Three nested shafts drive a robot's wrist, and one ball bearing locates them all. This part holds that bearing in an aluminium housing.

Datum: the housing's rear face, x = 0, positive inward.

- The housing has a 100 mm bore with a shoulder at x = 24.2, open to 77 mm beyond. Four M6 threads lie on a 116 mm circle in its face.
- Bearing: 60 × 85 × 13 mm. Its outer ring must be held endwise, with about 0.2 mm of play.
- Seal: 60 × 85 × 8 mm, behind the bearing, between two grease rooms.
- A gear hub 84 mm across turns behind, up to x = −2; its toothed rim, 128 mm across, ends at x = −20.
- Outside the face there is room for 140 mm diameter.
- Three gear pairs push with up to 0.45 kN each; the shaft turns at about 1,500 rpm.
- The housing may run 50 K above room temperature.

Quantity: 300 a year.

Heat settles the material. An 85 mm seat in aluminium would grow about 0.05 mm more than the bearing over 50 K, and the ring would creep. A steel seat grows with the bearing, so the part is turned from thick-walled C45 tube.

The bearing sits against a 3 mm web and stands 0.5 mm proud of the cartridge's end. The housing's own shoulder then shuts it in, with 0.2 mm of play. The seal has its own seat on the other side of the web. The seal's rubber is a few tenths of a millimetre wider than that seat, and a square edge at x = 0 could shave it as it is pressed in. So the seat begins with a lead-in 1 mm long at 20° to the axis, 85.7 mm wide at its mouth; the other 7 mm stay straight and hold the seal.

A flange, 130 mm across and 8 mm thick, takes four screws and stays 12 mm off the gear's rim. Its bore opens to 88 mm, so the 84 mm hub turns inside it. An O-ring round the 100 mm spigot closes the path past the outside.

Spigot and bearing seat are ground in one chucking, because any offset between them would shift the gears' centres.

The model, in CadQuery:

```python
"""Bearing cartridge. The steel seat of the bearing that locates the three long shafts, so that its fit holds when the aluminium is hot. The outer ring is shut in
between its web and the housing's shoulder. The axis is z, and the housing's rear face, x = 0 in the brief, lies at z = 192 here."""

import math
import cadquery as cq

M6_CLEAR = 6.6  # ISO 273
B6912_D, B6912_WIDTH = 85, 13
J4_SEAL_D, J4_SEAL_WIDTH = 85, 8
CORD_GROOVE = 2.7
CORD_DEPTH = 1.5
LEAD_IN = 0.8
BORE_LEAD_IN = 0.5
SEAL_LEAD_IN, SEAL_LEAN = 1, 20  # the cone that the seal is pressed in by: its length, and its degrees to the axis
TIGHT = 0.01  # what a bearing's seat is smaller than its outer ring; twice this over 50 mm
J4_WHEEL_HUB = 84
GEARBOX_X = 200
BARREL_PILOT = 8
CARTRIDGE_D = 100
CARTRIDGE_FLANGE = 130
CARTRIDGE_T = 8
CARTRIDGE_CIRCLE = 116
CARTRIDGE_WEB = 3

BARREL_START = GEARBOX_X - BARREL_PILOT
J4_BEARING_X = BARREL_START + J4_SEAL_WIDTH + CARTRIDGE_WEB
CARTRIDGE_START, CARTRIDGE_END = BARREL_START - CARTRIDGE_T, J4_BEARING_X + B6912_WIDTH - 0.5
SEAL_RISE = SEAL_LEAD_IN * math.tan(math.radians(SEAL_LEAN))
CARTRIDGE_SEAL = BARREL_START + 6

flange_r = CARTRIDGE_FLANGE / 2
spigot_r = (CARTRIDGE_D - round(CARTRIDGE_D / 2500, 2)) / 2  # a spigot that slides into a seat of that size
groove_r = CARTRIDGE_D / 2 - CORD_DEPTH
hub_r = (J4_WHEEL_HUB + 4) / 2
seal_r = J4_SEAL_D / 2
web_r = (B6912_D - 7) / 2
bearing_r = (B6912_D - 2 * TIGHT) / 2  # the bore that a bearing is pressed into (N6)

# corners (radius, height)
outside = [
    (flange_r - LEAD_IN, CARTRIDGE_START),
    (flange_r, CARTRIDGE_START + LEAD_IN),
    (flange_r, BARREL_START),
    (spigot_r, BARREL_START),
    (spigot_r, CARTRIDGE_SEAL - CORD_GROOVE / 2),
    (groove_r, CARTRIDGE_SEAL - CORD_GROOVE / 2),
    (groove_r, CARTRIDGE_SEAL + CORD_GROOVE / 2),
    (spigot_r, CARTRIDGE_SEAL + CORD_GROOVE / 2),
    (spigot_r, CARTRIDGE_END - LEAD_IN),
    (spigot_r - LEAD_IN, CARTRIDGE_END),
]
bore = [
    (bearing_r + BORE_LEAD_IN, CARTRIDGE_END),
    (bearing_r, CARTRIDGE_END - BORE_LEAD_IN),
    (bearing_r, J4_BEARING_X),
    (web_r, J4_BEARING_X),
    (web_r, J4_BEARING_X - CARTRIDGE_WEB),
    (seal_r, J4_BEARING_X - CARTRIDGE_WEB),
    (seal_r, BARREL_START + SEAL_LEAD_IN),
    (seal_r + SEAL_RISE, BARREL_START),
    (hub_r, BARREL_START),
    (hub_r, CARTRIDGE_START + BORE_LEAD_IN),
    (hub_r + BORE_LEAD_IN, CARTRIDGE_START),
]

cartridge = cq.Workplane("XZ").polyline(outside + bore).close().revolve(360, (0, 0), (0, 1))

holes = (
    cq.Workplane("XY", origin=(0, 0, CARTRIDGE_START))
    .polarArray(CARTRIDGE_CIRCLE / 2, 45, 360, 4)
    .circle(M6_CLEAR / 2)
    .extrude(CARTRIDGE_T)
)

result = cartridge.cut(holes)
```
